This part draws plasma from blood tubes and also serves as the electrode that senses the liquid's surface. Measured from the underside of the head that carries it, its tip lies 159 mm below and its upper end, which takes the metering line, 34 mm above; a plastic holder grips it from 16 to 2.4 mm below and surrounds it loosely up to 28 mm above, and on its way into a tube it passes a guide hole of 1.8 mm. A syringe moves up to 0.25 ml/s through it with at most 1 bar, the lift can press with up to 35 N if the tip hits something, it is rinsed after every sample, and 400 are wanted a year.

An electrode that touches plasma and rinse water all day should be 316 stainless steel. Capillary tube is sold ready in this size, so the part is a plain length of 193 mm, cut square at both ends.

The outside is 1.5 mm, which leaves 0.15 mm all round in the guide hole. The bore is 0.5 mm. At 0.25 ml/s water loses about 0.3 bar in it, well within the limit, and the whole bore holds only 38 µl to be rinsed.

A hard hit is the worst load. Between holder and tip 143 mm are free. If the tip stays where it lands, the tube buckles at about 47 N, more than the lift can press. If the tip slides away, it bends from about 6 N. The guide leaves little room for a thicker tube, so a probe that has slipped in a crash has to be replaced. The plain shape keeps that cheap.

CAD program (CadQuery, mm):

```python
"""Probe."""

import cadquery as cq

PROBE_D, PROBE_BORE, PROBE_TIP, PROBE_TOP = 1.5, 0.5, -159, 34  # outside, bore, from, to

result = (
    cq.Workplane("XY", origin=(0, 0, PROBE_TIP))
    .circle(PROBE_D / 2)
    .circle(PROBE_BORE / 2)
    .extrude(PROBE_TOP - PROBE_TIP)
)
```
